Each control surface on this model airplane is moved by a small lever on its upper side. All three surfaces use the same lever, so we need 180 a year.

Datum: the surface's hinge axis, with x aft and y up. The pushrod's swivel has a 2 mm stud, which must sit at x 0.5, y 10.5 and turn with as little play as possible. The stud is 4.5 mm long from its shoulder, and its nut takes 2.2 mm of that.

The surface offers two slots, 2.2 mm wide, at x 2.9 to 10.6 and x 13.4 to 21.1, with their floor at y 0. Between them the skin is up to 2.4 mm above the axis. If the servo stalls, the pushrod pulls or pushes fore and aft with up to 14 N. It sits outdoors in the sun.

The stud leaves 4.5 - 2.2 = 2.3 mm for the plate, so I make it 2 mm thick and it can still swivel. That also suits the 2.2 mm slots.

The outline is a triangle leaning forward from its 18 mm foot to the eye. A notch 3 mm wide and 2.5 mm high parts the foot into two tenons and clears the skin between the slots. The tenons are glued in, and the long foot keeps the forces at its ends to about 14 × 10.5 / 18 = 8 N.

I print it flat in PETG, so that the pull runs along the layers and not across them. PETG is tougher than PLA and bears more sun. Around the eye 1.6 mm of material remains: 14 / (2 × 2 × 1.6) = 2.2 MPa. The eye is drilled to 2.05 mm after printing, because a printed hole is not round enough for this fit.

CAD program (CadQuery, mm):

```python
"""Horn."""

import cadquery as cq

FIT_PLAY = 0.05
HORN_EYE = (0.5, 10.5)
HORN_FOOT = (3, 21)
HORN_NOTCH = (10.5, 13.5)
HORN_THICK = 2
STUD_D = 2  # of the pushrod's swivel

horn = (
    cq.Workplane("XY", origin=(0, 0, -HORN_THICK / 2))
    .polyline([
        (HORN_FOOT[0], 0), (HORN_FOOT[1], 0), (HORN_FOOT[1], 1.6),
        (HORN_EYE[0] + 1.3, HORN_EYE[1] + 2.25), (HORN_EYE[0] - 2.1, HORN_EYE[1] - 1.5),
        (HORN_FOOT[0], 3.6),
    ])
    .close()
    .extrude(HORN_THICK)
    .moveTo(sum(HORN_NOTCH) / 2, 0)
    .rect(HORN_NOTCH[1] - HORN_NOTCH[0], 5)
    .cutThruAll()
    .moveTo(*HORN_EYE)
    .circle(2.6)
    .extrude(HORN_THICK)
    .moveTo(*HORN_EYE)
    .circle((STUD_D + FIT_PLAY) / 2)
    .cutThruAll()
)

result = horn
```
